The drone's 12 kg battery drops in from above and hangs by its head on two supports, one each side. This is the left one; 30,000 a year.

It stands on a frame plate that rises 11 degrees toward the tail. Four M5 screws hold it, on a pattern 28 mm lengthwise by 22 mm across. All distances are from the pattern's centre.

- The head's underside is level, 21 mm above the plate, and the head overhangs the pack's side by 25 mm.
- The pack's side is 37 mm inboard. Two ribs on it face each other 32 mm ahead and 27 mm behind, and should guide the pack by this part.
- A spring catch on the pack, 24 mm wide, reaches 3.5 mm outboard at plate height and must hook under something. The plate itself ends 22 mm inboard.
- A lug under the head, 44 mm long and 12 mm wide, hangs 4 mm down and needs room. Its middle is 4 mm ahead and 26 mm inboard.

A hard landing triples the weight: about 180 N here. Gloved hands change the pack at every refill.

Sloping plate below, level battery above: the part is a wedge-shaped tray, die-cast in A380 with 3 mm walls and a 3.5 mm floor. Its rim is cut level, so the walls grow from about 16 mm at the tail end to 26 mm at the front, and the head bears on the inboard wall and the near ends of the front and rear walls. At 180 N the stress is slight, and castable walls set the thickness.

The tray's ends run between the pack's ribs with 1 to 1.4 mm at each end, enough for a quick drop-in. Its floor reaches about 14 mm inboard of the plate's edge, and the spring catch snaps under that overhang.

Inside, the tray is open at the top, so the four screws are reached from above, and the head's lug has over 1 mm all round. The screws' holes are cast, 5.7 mm wide at the top of the floor and 5.45 mm at the plate. The walls lean 1.2 degrees for the die, and nothing needs machining.

Without a drain, the tray would hold about 40 ml of rain or wash water round the screws. So the floor has a cast hole at its low front end, 5 mm wide at its narrowest. It stands 20 mm ahead and 28 mm inboard, where it opens about 3 mm clear of the plate and the catch.

The model, in CadQuery:

```python
"""Left battery cradle. A tray on the sloping frame plate: it guides the battery and carries its head.

The origin is the middle of the drone's frame. x runs toward the tail along the frame's beams, which rise 10.5 degrees,
and +y is inboard. The centre of the screw pattern, on the plate, is at (198, -172, 33.3).
"""

import cadquery as cq

LEAST_DRAFT = 0.55
FRAME_MIDDLE, FRAME_RISE = (-50, 0, 542), 10.5
BEAM_Y = 172
BEAM_L = 444
BEAM_H = 55
CORNER_T = 6
CORNER_SCREWS = [(x, BEAM_Y + y) for x in (184, 212) for y in (-11, 11)]
FRAME = cq.Location(FRAME_MIDDLE) * cq.Location((0, 0, 0), (0, 1, 0), -FRAME_RISE)
BEAM_TOP = BEAM_H / 2


def facing_down(x, y, z):
    """A workplane that looks down, with its y pointing outboard."""
    return cq.Workplane(cq.Plane((x, y, z), (1, 0, 0), (0, 0, -1)))


def centred(length, width, r):
    return cq.Sketch().rect(length, width).vertices().fillet(r)


CRADLE_X = (172, 224)
CRADLE_Y = (136, 194)
DRAIN = (178, 144)  # at the floor's low end, between the plate's edge and the battery's catch
BATTERY_SEAT = 632
CRADLE_FLOOR = (
    cq.Location((BEAM_L / 2, 0, BEAM_TOP + CORNER_T))
    * cq.Location((0, 0, 0), (0, 1, 0), -LEAST_DRAFT)
    * cq.Location((-BEAM_L / 2, 0, 0))
)

(x0, x1), (y0, y1) = CRADLE_X, CRADLE_Y
length, width = x1 - x0, y1 - y0
top = facing_down((x0 + x1) / 2, -(y0 + y1) / 2, 40)

# The tray, drawn with its floor on XY
pocket = top.placeSketch(centred(length - 4.4, width - 4.4, 3)).extrude(36.5, taper=1.2)
screws = facing_down(0, 0, 5).pushPoints(CORNER_SCREWS).circle(5.8 / 2).extrude(6, taper=2)
drain = facing_down(0, 0, 5).pushPoints([DRAIN]).circle(5.4 / 2).extrude(6, taper=2)
tray = (
    top.placeSketch(centred(length + 1.6, width + 1.6, 6))
    .extrude(40, taper=1.2)
    .cut(pocket)
    .cut(screws)
    .cut(drain)
)

# All that lies above the battery's seat
seat = FRAME.inverse * cq.Location((0, 0, BATTERY_SEAT))
beyond = cq.Workplane(cq.Plane(seat)).rect(2400, 2400).extrude(1200)

result = cq.Workplane(obj=tray.val().moved(CRADLE_FLOOR)).cut(beyond)
```
